The first axis of our robot arm turns ±170° and needs a fixed stop that catches it if the controller fails. The stop stands on the base's flat top, which has two M10 threads 124 mm behind the axis, 28 mm either side of the centre line. The turning part carries a round steel dog, Ø24, on radius 127. It hangs from 47 to 63 mm above that top, with its lowest 1.6 mm chamfered, and at zero it is exactly opposite the stop.

The turret's underside sweeps past 61.5 mm above the base, and everything inside radius 112 is taken by the reducer. With the motor at its peak of 1,225 N m, the dog pushes with 1,225 / 0.127 = 9.6 kN. The arm can also run into the stop at its full 150° a second, with 6 kg carried 1.47 m from the axis. The stop must not shorten the travel. 1,500 a year, indoors, with some splashing.

The dog leaves little width: at 170° its flank is 127 × sin 10° − 12 = 10 mm from the centre line. I make the post 16 mm wide there, so contact comes at 170.9°.

The shape is flat, so it is laser cut from 25 mm S235 plate, and only the two bolt holes are drilled. It stands 60 mm high, which gives the dog 9 mm of contact, between its own chamfer and the post's rounded corner, and passes 1.5 mm under the turret.

The push acts about 53 mm up. The post therefore widens from 16 to 30 mm towards its foot. The highest stress lies in that taper, 27 mm up: 9,600 × 26 / (25 × 24² / 6) = 104 MPa, under half the yield. That is for a steady push. A hit at full speed bends the post: the 6 kg alone bring 6 × (1.47 × 2.62)² / 2 = 44.5 J and the arm's own mass adds more, while the post yields at about 21 kN after some 0.1 mm, which is 1 J. Whether the bent post still holds the arm is not shown. Nor do I find a stop for this room that takes the hit without bending. Steel of four times the yield would take 16 J. A buffer that spares the post, with the motor still pushing, would have to give by at least 44.5 / (21 − 9.6) = 3.9 mm for the 6 kg alone, and at 170° only 2 mm are free beside the dog. The lead engineer therefore has to choose between this post, which bends, and a shorter travel with buffers, where each further millimetre costs 0.45° at either end. I have drawn the first, and it depends on a test. Before the stop is released, a robot with 6 kg at full reach must run into it at 150° a second, once from each side and each time with a new stop, and the post may bend but not break, and the arm must not get past it. After any such hit the stop, its bolts and the dog must be replaced. The foot is 84 mm long, which puts the bolts well outside the post, and 14 mm thick under their heads. Tumbling takes off the sharp edges before painting.

The part in CadQuery (millimetres):

```python
"""J1 stop.

X runs up from the base's flat top (so FRONT points up here), Y across, and Z toward the axis from the back face, 139.5 mm behind it.
Only the spots of J1_STOP_THREADS are in the base's frame: X forward from the axis, Z up from the base's underside.
"""

import cadquery as cq

CLEAR = {3: 3.4, 4: 4.5, 5: 5.5, 6: 6.6, 8: 9, 10: 11, 12: 13.5, 16: 18}


def both_sides(half):
    """An outline that is symmetric about its first axis, from its lower half."""
    return half + [(a, -b, r) for a, b, r in reversed(half)]


BASE_H = 215
STOP_X, STOP_T, STOP_W, STOP_ROOT, STOP_H, STOP_FOOT = -127, 25, 16, 30, 60, (84, 14)
J1_STOP_THREADS = [(STOP_X + 3, y, BASE_H) for y in (-28, 28)]

# corners (a, b, radius)
STOP_OUTLINE = both_sides([
    (0, -STOP_FOOT[0] / 2, 0),
    (STOP_FOOT[1], -STOP_FOOT[0] / 2, 2),
    (STOP_FOOT[1], -STOP_ROOT / 2, 5),
    (STOP_H - 15, -STOP_W / 2, 10),
    (STOP_H, -STOP_W / 2, 2),
])
STOP_HOLES = [(y, STOP_T / 2 + x - STOP_X) for x, y, _ in J1_STOP_THREADS]

stop = cq.Workplane("XY").polyline([(a, b) for a, b, _ in STOP_OUTLINE]).close().extrude(STOP_T)
for a, b, r in STOP_OUTLINE:
    if r:
        stop = stop.edges(cq.selectors.NearestToPointSelector((a, b, STOP_T / 2))).fillet(r)

bolts = cq.Workplane("YZ").pushPoints(STOP_HOLES).circle(CLEAR[10] / 2).extrude(STOP_FOOT[1])

result = stop.cut(bolts)
```
